This wheel takes the drive in the last compound gear of a wing servo.

1. It is driven at 3:1 by a pinion of 9 teeth, module 0.3, 25° pressure angle, profile shift +0.55, at 5.25 mm centres.
2. It sits on its own pinion's stub, permanently and without play. The stub is that pinion's 11 teeth (module 0.3, 25°, shift +0.5, 2.85 mm across the roots) turned down to 3.512 mm. It enters from above, up to a shoulder of full teeth, and will be cut to the wheel's thickness.
3. Torque is 0.25 N m at stall, in both directions.
4. Room along the axis: 1.84 mm between a wheel below and one above, neither to be touched.
5. Room outwards: 4.3 mm from the axis, where a shaft passes.
6. Greased; 3,000 a year.

Three times nine gives 27 teeth. Their standard centres would be 5.4 mm. Closing up to 5.25 mm takes a total shift of −0.466, so with +0.55 on the pinion this wheel gets −1.016. Its tips then come to 4.05 mm radius, 0.25 mm clear of the passing shaft.

A 1.6 mm face leaves 0.12 mm above and below. The teeth carry about 62 N at the pitch circle, so I make the wheel of 16MnCr5, hobbed and case hardened, then ground flat.

Torque passes through form, not friction. The bore is broached to the stub's own teeth, 3.5 mm across their tips, which gives a 0.012 mm press, and 2.9 mm between them, which clears the roots. Eleven flanks share some 157 N, roughly 35 MPa. A countersink on the upper face, 3.7 mm wide, leads the stub in.

The model, in CadQuery:

```python
"""Fourth wheel."""

from math import acos, cos, pi, radians, sin, tan
import cadquery as cq


class Teeth:
    """Involute spur teeth; shift and addendum are in modules, and each tooth is thinned by its share of the backlash."""

    def __init__(self, module, count, shift, thinning, addendum=1):
        self.module = module
        self.count = count
        self.shift = shift
        self.thinning = thinning
        self.addendum = addendum

    @property
    def pitch(self):
        return self.module * self.count / 2

    @property
    def tip(self):
        return self.pitch + self.module * (self.addendum + self.shift)

    @property
    def root(self):
        return self.pitch - self.module * (1.25 - self.shift)


def involute(angle):
    return tan(angle) - angle


def mate(pinion, count, centres):
    """The wheel of so many teeth that meshes with the pinion at that centre distance."""
    press, teeth = radians(PRESSURE_ANGLE), pinion.count + count
    running = acos(pinion.module * teeth / 2 * cos(press) / centres)
    shifts = (involute(running) - involute(press)) * teeth / 2 / tan(press)
    return Teeth(pinion.module, count, round(shifts - pinion.shift, 3), pinion.thinning)


MODULE, PRESSURE_ANGLE = 0.3, 25
PINIONS = [Teeth(MODULE, *row) for row in ((7, 0.55, 0.01, 0.8), (8, 0.55, 0.01, 0.8), (9, 0.6, 0.01, 0.8), (9, 0.55, 0.006, 0.85), (11, 0.5, 0.006, 0.9))]
CENTRES = [4.2, 5.25, 5.25, 5.25, 5.85]
WHEELS = [mate(*mesh) for mesh in zip(PINIONS, (22, 28, 27, 27, 28), CENTRES)]
FACES = [0.5, 0.5, 0.8, 1.6, 2.5]
SEATS, PILOTS = [2.6, 2.9, 2.9, 3.5], [2.05, 2.35, 2.35, 2.9]  # each pinion's teeth run on as stubs into its wheel's broached bore: outer and inner diameter
SEAT_LEAD = 0.1
SEAT_CONE = 118


def toothed(teeth):
    """The outline of a gear, with a tooth on +x."""
    press = radians(PRESSURE_ANGLE)
    base = teeth.pitch * cos(press)
    half = (pi / 2 + 2 * teeth.shift * tan(press) - teeth.thinning / teeth.module) / teeth.count + involute(press)
    radii = [base + (teeth.tip - base) * f for f in (0, 0.1, 0.35, 0.65, 1)]
    flank = [(r, half - involute(acos(base / r))) for r in radii]
    foot, step = flank[0][1], 2 * pi / teeth.count
    polar = lambda r, a: (r * cos(a), r * sin(a))
    plan = cq.Workplane("XY").moveTo(*polar(teeth.root, -foot))
    for mid in (k * step for k in range(teeth.count)):
        rise = [polar(r, mid - a) for r, a in flank]
        fall = [polar(r, mid + a) for r, a in reversed(flank)]
        plan = (
            plan.lineTo(*rise[0])
            .spline(rise[1:], includeCurrent=True)
            .threePointArc(polar(teeth.tip, mid), fall[0])
            .spline(fall[1:], includeCurrent=True)
            .lineTo(*polar(teeth.root, mid + foot))
            .threePointArc(polar(teeth.root, mid + step / 2), polar(teeth.root, mid + step - foot))
        )
    return plan.close()


def mesh_turn(teeth):
    """The turn of a pinion so that a gap faces -x, where its wheel lies in every mesh but the third."""
    return 0 if teeth.count % 2 else 180 / teeth.count


def wheel_bore(k):
    """The form of the pinion's stub teeth."""
    pinion = PINIONS[k + 1]
    return (
        toothed(pinion)
        .extrude(FACES[k])
        .rotate((0, 0, 0), (0, 0, 1), mesh_turn(pinion))
        .intersect(cq.Workplane("XY").circle(SEATS[k] / 2).extrude(FACES[k]))
        .union(cq.Workplane("XY").circle(PILOTS[k] / 2).extrude(FACES[k]))
    )


k = 3

result = (
    toothed(WHEELS[k])
    .extrude(FACES[k])
    .cut(wheel_bore(k))
    .faces(">Z")
    .workplane(origin=(0, 0, 0))
    .cskHole(PILOTS[k] / 2, SEATS[k] + 2 * SEAT_LEAD, SEAT_CONE)
)
```
